- Small lid over an inspection opening in the side of an indoor robot.
- The opening is 36 mm long and 26 high, with 4 mm corners, in a flat painted wall of 1.5 mm steel. Its centre is the datum.
- The wall has M3 clinch nuts 19 mm above and 19 mm below that centre.
- The robot passes between cart legs, so the lid and its screws may stand out by 5 mm at most.
- No load but a knock in passing. It keeps dust and fingers out, and is opened with a hex key.
- One on each robot: 300 a year.

A flat plate is all this needs. It is 50 mm square, so it covers the opening by 7 mm at the ends and 12 mm above and below, where the two screws sit. A plate that only just covered the opening would leave no metal round their holes.

I cut it by laser from 2 mm DC01 and coat it. At that thickness a knock won't bend it away from the wall, though only two screws hold it, and with low M3 heads it stands out less than 4 mm. The holes are 3.4 mm, which allows for the nuts' position. The corners are rounded by 4 mm, as a sharp corner on the robot's flank would catch clothing. For the same reason the cut edges, which are drawn sharp, are broken by 0.3 mm before coating. Being symmetric, the lid fits either way up.

The part in CadQuery (millimetres):

```python
"""Service cover, drawn lying flat: the opening's centre on the wall's face is the origin, y runs up the wall and z out of it."""

import cadquery as cq

SIDES = (1, -1)  # above, then below the centre
CLEAR = {2.5: 2.9, 3: 3.4, 4: 4.5, 5: 5.5, 6: 6.6, 8: 9, 10: 11, 12: 13.5}  # ISO 273 clearance holes
SERVICE = (50, 50, 2)
SERVICE_SCREW = 19

radius = 4
screws = [(0, s * SERVICE_SCREW) for s in SIDES]

result = (
    cq.Workplane("XY")
    .box(*SERVICE, centered=(True, True, False))
    .edges("|Z")
    .fillet(radius)
    .faces(">Z")
    .workplane(origin=(0, 0, 0))
    .pushPoints(screws)
    .hole(CLEAR[3])
)
```
